An instrument of 0.9 kg hangs under a drone's nose, partly ahead of the frame, and this part carries its mount. With x forward from the aircraft's centre, the frame ends at x 98. Its underside, behind a flat plastic cover, has M3 threads at (66, ±22) and (90.7, ±16.3). The instrument's mount is centred at x 107 and has four M3 clearance holes, at (90.7, ±16.3) and (123.3, ±16.3). The rear pair lines up with the frame's threads; the front pair has nothing above it. Landings reach 3 g. The part is exposed to rain and wet grass, and 20,000 a year are wanted.

All the fixing points lie in one plane, so a flat plate does the job. It is blanked and pierced in one stroke from 6061-T6 sheet, then tapped and anodised against the wet.

The plate runs from x 59 to 131. It is 58 mm wide over the frame and narrows to 46 at the front. Four screws reach the frame: two hold the plate alone, and two come up through the mount as well. The front pair of mount screws goes into threads in the plate itself.

Those threads set the thickness: 3 mm gives six turns of M3. Strength is no issue. At 3 g the instrument weighs 26.5 N and acts 16.3 mm ahead of the rear mount screws. That is 432 N mm on a section of 77 mm³ beside the holes, or 5.6 MPa. A 24 mm hole is pierced at the mount's centre.

The model, in build123d:

```python
"""Boom plate."""

import math
from build123d import *

CLEAR_M3 = 3.4
POST_SCREWS = [(66, 22), (66, -22)]
COUPLING_PCD = 46
GIMBAL_X = 107
BOOM_T = 3


def sin(angle):
    return math.sin(math.radians(angle))


def cos(angle):
    return math.cos(math.radians(angle))


def circle_of(d, count=4, start=45):
    return [(d / 2 * cos(start + 360 * k / count), d / 2 * sin(start + 360 * k / count)) for k in range(count)]


def both_sides(half):
    return half + [(x, -y) for x, y in reversed(half)]


def disc(d, at=((0, 0),)):
    with BuildSketch() as s:
        with Locations(*at):
            Circle(d / 2)
    return s.sketch


def outline(corners, r=0, grow=0):
    with BuildSketch() as s:
        Polygon(*corners, align=None)
        if grow:
            offset(amount=grow, kind=Kind.INTERSECTION)
        if r:
            fillet(s.vertices(), r)
    return s.sketch


def prism(sketch, start, end, draft=0, on=Location()):
    """The sketch at height start, drawn to end; it narrows on the way by the draft."""
    solids = [Solid.extrude(face, (0, 0, abs(end - start))) for face in sketch.faces()]
    solids = Compound([s.draft(s.faces().filter_by(Plane.XY, reverse=True), Plane.XY, draft) for s in solids] if draft else solids)
    return on * Pos(0, 0, start) * (solids if end > start else solids.mirror(Plane.XY))


def pad(sketch, start, end, draft=0, on=Location()):
    add(prism(sketch, start, end, draft, on))


def pocket(sketch, start, end, draft=0, on=Location()):
    add(prism(sketch, start, end, draft, on), mode=Mode.SUBTRACT)


SPIDER_SCREWS = sorted((GIMBAL_X + x, y) for x, y in circle_of(COUPLING_PCD))  # the rear two go on into the frame

with BuildPart() as p:
    pad(outline(both_sides([(GIMBAL_X + 24, 23), (GIMBAL_X, 29), (POST_SCREWS[0][0] - 7, 29)]), 5), 0, BOOM_T)
    pocket(disc(24, [(GIMBAL_X, 0)]), 0, BOOM_T)
    pocket(disc(CLEAR_M3, SPIDER_SCREWS[:2] + POST_SCREWS), 0, BOOM_T)
    pocket(disc(3, SPIDER_SCREWS[2:]), 0, BOOM_T)

result = p.part
```
